Drives one rubber track of a small carrier. Datum: the track's centreline and the shaft's axis.

- Track: pitch 66 mm; inner face 10 mm inside its steel cords. Pockets are 24 mm wide across the track, 36 long, and reach 5 mm beyond the cords.
- Two rows of guide horns, midway between the pockets, leave 26 mm between the rows and stand 20 mm high.
- At 100 rpm the track should run at about 1 m/s.
- Shaft: hexagon 30 mm across flats, corners turned to 34 mm. Its shoulder is at x -16, its end at x 14; a 42 mm washer and a bolt clamp the sprocket there.
- Peak torque 240 N m, both ways.
- Grit and mud between tooth and track.
- 600 a year.

1 m/s at 100 rpm is 600 mm a turn, so nine teeth at 66 mm. The cords then run at a radius of 94.5 mm and the track's inner face on a root circle of 84.5. Tips at 98 mm stay 1.5 mm short of the pockets' ends.

The toothed disc is 18 mm thick: 3 mm clear of the pocket on each side and 4 of the horns. Even one tooth alone sees little: 2.54 kN at 10 mm makes about 11 MPa at its 28 mm root. Wear decides, so the material is 42CrMo4 with induction-hardened teeth.

It is cast with its teeth, with 2° of draft both ways from the middle. Five 38 mm holes lighten the disc.

The hub is 32 mm long, 2 mm past the shaft's end, so the washer clamps the hub. The hexagon is broached 0.05 mm over size. Each flat takes 240 / 6 / 0.0053 = 7.5 kN on about 8 x 28 mm, a mean of 34 MPa.

The model, in CadQuery:

```python
"""Sprocket. The shaft's axis, the brief's x, is z here; z = 0 is the track's centreline."""

import math
import cadquery as cq

TRACK_PITCH = 66
TRACK_IN = 10
TEETH = 9
SPROCKET_R = TEETH * TRACK_PITCH / math.tau
TOOTH_TIP_R, TOOTH_ROOT_W, TOOTH_TIP_W, TOOTH_T, DRAFT = 98, 28, 14, 18, 2
SPROCKET_HOLE_D, SPROCKET_HOLE_PCD, SPROCKET_HOLES = 38, 108, 5
SPROCKET_HUB_D, SPROCKET_HUB = 56, (-16, 16)
HEX_FLATS = 30
HEX_PLAY = 0.05


def polar(radius, angle):
    return radius * math.cos(angle), radius * math.sin(angle)


def turned(profile):
    """A round piece, from the (radius, height) corners of its half section."""
    return cq.Workplane("XZ").polyline(profile).close().revolve(360, (0, 0, 0), (0, 1, 0))


def both_ends(half):
    """A profile that is the same above and below its middle."""
    return half + [(r, -z) for r, z in reversed(half)]


def sprocket_blank(stock=0):
    """The toothed disc and its hub, drafted both ways from the middle."""
    root = SPROCKET_R - TRACK_IN
    foot, tip = math.asin(TOOTH_ROOT_W / 2 / root), math.asin(TOOTH_TIP_W / 2 / TOOTH_TIP_R)
    step = math.tau / TEETH
    outline = cq.Workplane("XY").moveTo(*polar(root, -foot))
    for k in range(TEETH):
        for r, a in ((TOOTH_TIP_R, -tip), (TOOTH_TIP_R, tip), (root, foot)):
            outline = outline.lineTo(*polar(r, k * step + a))
        outline = outline.threePointArc(*[polar(root, k * step + a) for a in (step / 2, step - foot)])
    disc = outline.close().extrude(TOOTH_T / 2, taper=DRAFT)

    cone = cq.Solid.makeCone(SPROCKET_HOLE_D / 2, SPROCKET_HOLE_D / 2 + 0.5, TOOTH_T / 2)
    holes = (
        cq.Workplane("XY")
        .polarArray(SPROCKET_HOLE_PCD / 2, 180 / SPROCKET_HOLES, 360, SPROCKET_HOLES)
        .eachpoint(lambda loc: cone.moved(loc))
    )
    disc = disc.cut(holes).mirror("XY", union=True)

    hub, lean = SPROCKET_HUB_D / 2, math.tan(math.radians(DRAFT))
    web, face = TOOTH_T / 2, SPROCKET_HUB[1] + stock
    boss = (
        turned(both_ends([(hub + 5, web), (hub, web), (hub - (face - web) * lean, face), (0, face)]))
        .edges(cq.selectors.RadiusNthSelector(1))  # the hub's foot on each side of the web
        .fillet(3)
    )
    return disc.union(boss)


bore, (low, high) = (HEX_FLATS + HEX_PLAY) / 2, SPROCKET_HUB
lead_in = turned(both_ends([(bore - 0.5, high - 1.5), (bore + 1, high), (0, high)]))
hexagon = cq.Workplane("XY").polygon(6, 2 * bore / math.cos(math.pi / 6)).extrude(high - low, both=True)

result = sprocket_blank().cut(lead_in).cut(hexagon)
```
